- Job: close the rear of a stepper motor, centre the rear bearing and let the leads out. Datum: outer rear face and shaft axis; depths run inward.
- Stator stack at depth 9 mm: 42 mm square, bore 26 H6. The rotor ends at depth 10.75.
- Bearing, 16 mm outside, shielded, rear face at depth 2.5; behind it a 1 mm wave washer. The 5 mm shaft ends at depth 2.
- Four M3 pan-head screws on a 31 mm square: heads 5.6 × 2.4 mm, undersides at depth 3.
- Insulator, board and leads: octagon 38 mm across flats, bore 27.6 mm, up to depth 2.9, but 5.2 near the screws.
- Lead grommet on one side, against the stack: 8.2 mm wide, 7 mm high, with ears 9.8 mm wide at 19.2 mm from the axis; outward pull 30 N.
- Frame at most 42.3 mm square.
- Bearing loads: 19 N radial, 49 N axial.
- Indoors, IP40; 50,000 a year.

Nearly every feature here can be drawn straight out of a die, so the cap is cast in aluminium A380 with its screw holes, counterbores and lead notch. The hub is turned afterwards: a 25.99 mm register that enters the stator bore by 1.3 mm, and the 16 H7 bearing pocket, both in one chucking so that they share an axis.

The floor is 2 mm thick but the screw heads sit 3 mm deep, and a 6 mm counterbore reaches to 18.9 mm from the axis, inside the room's 19.5 mm wall. Bosses of 8.2 mm therefore stand round the counterbores and leave 1.4 mm under each head.

The notch is 8.6 mm wide at the rim and 7.2 mm deep, so the grommet can't hold the cap off the stack. It widens inward, and a pull on the leads draws the grommet's ears against this flare.

CAD program (CadQuery, mm):

```python
"""Rear cap."""

import math
import cadquery as cq

REAR_H = 9
CAP_W = 42.2  # at the rim; NEMA 17 allows 42.3
CAP_CORNER_D = 54
CAP_EDGE = 0.3
OUTER_DRAFT = 1
INNER_DRAFT = 2
HOLE_PITCH = 31  # NEMA 17: four M3 on a 31 square
LEAD_IN = 0.3
REAR_FLOOR = 2
ROOM_AF = 39  # octagonal room for the coil heads, across flats
ROOM_R = 1.5
CAST_R = 0.8
HUB_D = 26.6  # as cast, at its top
HUB_PROUD = 1.3  # the turned register enters the stator bore so far, and bears on two sheets
REGISTER_PLAY = 0.01  # 26 h7 in the honed bore, 26 H6
REGISTER_RELIEF = 0.2
REAR_SEAT = 1.5
REAR_OPENING_D = 8
CLEAR_D = 3.4
COUNTERBORE_D = 6
COUNTERBORE_DEPTH = 3
BOSS_D = 8.2
BOSS_H = 4.4
BORE_D = 26
POLES = 8
POLE_ANGLE = 360 / POLES
POCKET_D = 16.008  # 16 H7
GROMMET_W = 8.2
GROMMET_H = 7
GROMMET_PLAY = 0.2  # in the notch, so that it can't hold the cap off the stack
NOTCH_W = GROMMET_W + 2 * GROMMET_PLAY
NOTCH_FLOOR = REAR_H - GROMMET_H - GROMMET_PLAY
NOTCH_FLARE = 0.6  # the notch widens inward, so that a pull can't draw the grommet out
GROMMET_X = 19.2
GROMMET_EAR_L = 1
SCREW_PLACES = [(x * HOLE_PITCH / 2, y * HOLE_PITCH / 2) for x in (1, -1) for y in (1, -1)]


def slope(angle):
    return math.tan(math.radians(angle))


def octagon(across_flats, r):
    corner_r = across_flats / 2 / math.cos(math.radians(POLE_ANGLE / 2))
    return cq.Sketch().regularPolygon(corner_r, POLES, POLE_ANGLE / 2).vertices().fillet(r).reset()


def turned(profile):
    """The solid that an outline of (radius, z) gives about the z axis."""
    return cq.Workplane("XZ").polyline(profile).close().revolve(360, (0, 0, 0), (0, 1, 0))


def cap_shell(floor, height):
    """Die-cast cup with its bearing hub, from the outer face up to the rim."""
    inset = height * slope(OUTER_DRAFT)
    corner_r = CAP_CORNER_D / 2
    corners = turned([(0, 0), (corner_r - inset, 0), (corner_r, height), (0, height)])
    shell = (
        cq.Workplane("XY")
        .rect(CAP_W - 2 * inset, CAP_W - 2 * inset)
        .workplane(offset=height)
        .rect(CAP_W, CAP_W)
        .loft()
        .intersect(corners)
        .edges("<Z")
        .chamfer(CAP_EDGE)
    )

    depth = height - floor
    narrowing = depth * slope(INNER_DRAFT)
    room = (
        cq.Workplane("XY", origin=(0, 0, height))
        .placeSketch(
            octagon(ROOM_AF, ROOM_R),
            octagon(ROOM_AF - 2 * narrowing, ROOM_R - narrowing).moved(cq.Location((0, 0, -depth))),
        )
        .loft()
    )

    top = height + HUB_PROUD
    hub_foot = HUB_D / 2 + (top - floor) * slope(INNER_DRAFT)
    hub = turned([(0, floor), (hub_foot, floor), (HUB_D / 2, top), (0, top)])
    return (
        shell.cut(room)
        .union(hub)
        .edges()
        .filter(lambda e: abs(e.Center().z - floor) < 1e-4)
        .fillet(CAST_R)
    )


def bearing_cuts(height, seat):
    """What is turned off the hub in one chucking: the register for the stator bore, and the bearing pocket."""
    top, ledge = height + HUB_PROUD, height - REGISTER_RELIEF
    register, pocket, outside = (BORE_D - REGISTER_PLAY) / 2, POCKET_D / 2, HUB_D / 2 + 1
    return [
        turned([(register, ledge), (outside, ledge), (outside, top), (register - LEAD_IN, top), (register, top - LEAD_IN)]),
        turned([(0, seat), (pocket, seat), (pocket, top - LEAD_IN), (pocket + LEAD_IN, top), (0, top)]),
    ]


def cored_hole(d, start, end, draft=INNER_DRAFT):
    """A hole along z that is d wide at start and narrows toward end."""
    return turned([(0, start), (d / 2, start), (d / 2 - abs(end - start) * slope(draft), end), (0, end)])


def notch_section(x, width, start, end):
    """The lead notch seen along the leads: width wide at start, and drafted toward end."""
    narrow = width - 2 * abs(end - start) * slope(INNER_DRAFT)
    outline = [(-width / 2, start), (width / 2, start), (narrow / 2, end), (-narrow / 2, end)]
    return cq.Wire.makePolygon([cq.Vector(x, y, z) for y, z in outline], close=True)


def lead_notch():
    stations = [(GROMMET_X - GROMMET_EAR_L, 4 * NOTCH_FLARE), (GROMMET_X + GROMMET_EAR_L, 0), (CAP_W, 0)]
    sections = [notch_section(x, NOTCH_W + flare, REAR_H, NOTCH_FLOOR) for x, flare in stations]
    return cq.Workplane(obj=cq.Solid.makeLoft(sections, True))


def at_screws(body):
    return cq.Workplane("XY").pushPoints(SCREW_PLACES).eachpoint(lambda loc: body.val().moved(loc))


def rear_casting():
    """The rear cap with all that the die forms: screw bosses, counterbores, lead notch and centre hole."""
    boss_foot = REAR_FLOOR / 2
    boss_r = BOSS_D / 2 + (BOSS_H - boss_foot) * slope(INNER_DRAFT)
    boss = turned([(0, boss_foot), (boss_r, boss_foot), (BOSS_D / 2, BOSS_H), (0, BOSS_H)])
    counterbore = cored_hole(COUNTERBORE_D + 2 * COUNTERBORE_DEPTH * slope(INNER_DRAFT), 0, COUNTERBORE_DEPTH)
    clearance = cored_hole(
        CLEAR_D + 2 * (REAR_H - COUNTERBORE_DEPTH) * slope(OUTER_DRAFT), REAR_H, COUNTERBORE_DEPTH, OUTER_DRAFT
    )
    return (
        cap_shell(REAR_FLOOR, REAR_H)
        .union(at_screws(boss))
        .cut(at_screws(counterbore))
        .cut(at_screws(clearance))
        .cut(cored_hole(REAR_OPENING_D, 0, REAR_FLOOR))
        .cut(lead_notch())
    )


cap = rear_casting()
for turned_off in bearing_cuts(REAR_H, REAR_SEAT):
    cap = cap.cut(turned_off)

result = cap
```
